Two of these run from back to front through a small robot's chest. In front they carry the plate that the waist servo turns, behind they carry a 0.55 kg backpack. Depths count forward from the rear chest plate's inner face, widths from the low end of that plate's slot.

- Rear chest plate: 3 mm thick, slot for widths 0 to 46.
- Front chest plate: inner face at 46.5, 3 mm thick, slot for widths 17 to 46. The rib must also hold the two plates apart.
- Breast plate: rear face at 63.9, slot 20.3 long centred on width 31.5, with a 4-40 screw in its middle.
- All slots in the plates are 3.3 mm wide.
- Backpack socket: mouth at -11, 10 deep, takes widths 0 to 46 and a thickness up to 3.4, with a 4-40 screw at width 23. Round the screw a hexagonal recess, 6.7 across flats and as deep as the socket, takes the nut where it stands out of the rib.
- The spine swings in front of the rear plate and needs widths 0 to 14 there.
- Allow 20 N across the rib's face at the breast plate.
- 10 a year, indoors.

Every plate it meets has a 3.3 mm slot, so this is a flat piece of 3 mm acrylic, laser-cut in one outline.

Between the chest plates the rib widens to 15 to 48.5. These shoulders are 46.5 mm long and set the distance between the plates without extra spacers. The rib goes through the rear plate from the front until the upper shoulder stops it, and the front plate then closes over the other end.

Behind the rear plate it keeps the full 46 mm, which fills the backpack's socket. In front of it the low edge steps up to 15, clear of the swinging spine.

Each end has a T-slot for a 4-40 nut. The front end also has a 20 mm tab.

The weakest place is where the rib leaves the front plate, 14.4 mm from the breast plate. There 20 x 14.4 = 288 N mm acts on a section of 29 x 3²/6 = 43.5 mm³, which gives 6.6 MPa.

CAD program (CadQuery, mm):

```python
"""Chest rib. Its shoulder lies between the chest plates. The front carries the breast plate, the rear the backpack.

X is the brief's width. Y points forward, and its zero lies 3.3 in front of the rear chest plate's inner face."""

import cadquery as cq

T, T_TOL = 3.0, 0.2  # acrylic sheet; each sheet is gauged, and only 2.8 to 3.2 is cut
TAB, TAB_OUT = 20, T - T_TOL - 0.1  # a tab ends under the face of the thinnest sheet, so that the washer bears on the plate
LEAD_IN = 0.5
POCKET_W, POCKET_L, RELIEF_R = 6.6, 2.8, 0.6  # holds the nut's flats; the face that the nut bears on ends in round reliefs
NUT_IN, LUG_NUT_IN = 4, 6  # from the rib's end edge to its nut: 4 at the breast plate, 6 in the backpack's socket
CHANNEL_W, CHANNEL_L = 3.2, {NUT_IN: 9.7, LUG_NUT_IN: 10.5}  # each ends 0.6 or more past its screw's tip
PIVOT_NUT_T = 2.8
SLEEVE_L = 4
PIVOT_GAP = PIVOT_NUT_T + (SLEEVE_L - T) / 2  # from the spine to the rear chest plate, which floats 0.5 each way on its pivot's sleeve
SERVO_DROP = 27.3  # lugs to the bottom of the case
LUG_PITCH = 49.5
HORN_TOP = 47.4 - SERVO_DROP
SPINE_GAP = 34.5
SPINE_D = SPINE_GAP + 2 * T
CHEST_REAR = -PIVOT_GAP - T / 2
CHEST_FRONT = CHEST_REAR + LUG_PITCH  # the shoulder servos' lugs meet both plates
RIB_W = 46
RIB_RELIEF = 17
RIB_OUT = 18
RIB_MID, RIB_END = (RIB_RELIEF + RIB_W) / 2, CHEST_REAR - T / 2 - RIB_OUT
BREAST_Y = SPINE_D + HORN_TOP


def site(x, y, angle):
    """A workplane on the rib's edge, with its x axis pointing outward."""
    return cq.Workplane("XY", origin=(x, y, 0)).transformed(rotate=(0, 0, angle))


def tab(edge):
    """A tab with lead-ins at its outer corners."""
    upper = [(TAB_OUT, TAB / 2 - LEAD_IN), (TAB_OUT - LEAD_IN, TAB / 2), (-TAB_OUT, TAB / 2)]
    return edge.polyline(upper + [(x, -y) for x, y in upper[::-1]]).close().extrude(T)


def nut_cut(edge, nut):
    """The channel for a screw and the pocket for its nut."""
    length = CHANNEL_L[nut]
    channel = (
        edge.moveTo(T - length / 2, 0)
        .rect(2 * T + length, CHANNEL_W)
        .extrude(T)
        .edges("|Z")
        .fillet(0.5)  # its round corners start no crack
    )
    pocket = edge.moveTo(-nut - POCKET_L / 2, 0).rect(POCKET_L, POCKET_W).extrude(T)
    relief = edge.moveTo(-nut - RELIEF_R, 0).slot2D(POCKET_W + 2 * RELIEF_R, 2 * RELIEF_R, 90).extrude(T)
    return channel.union(pocket).union(relief)


def span(x0, x1, y0, y1):
    """A rectangular piece of the sheet between its edges."""
    return cq.Workplane("XY", origin=(x0, y0, 0)).box(x1 - x0, y1 - y0, T, centered=False)


rear, front = CHEST_REAR + T / 2, CHEST_FRONT - T / 2
breast_edge = site(RIB_MID, BREAST_Y, 90)
backpack_edge = site(RIB_W / 2, RIB_END, -90)

result = (
    span(0, RIB_W, RIB_END, rear)
    .union(span(RIB_RELIEF, RIB_W, rear, BREAST_Y))
    .union(span(RIB_RELIEF - 2, RIB_W + 2.5, rear, front))
    .union(tab(breast_edge))
    .cut(nut_cut(breast_edge, NUT_IN))
    .cut(nut_cut(backpack_edge, LUG_NUT_IN))
)
```
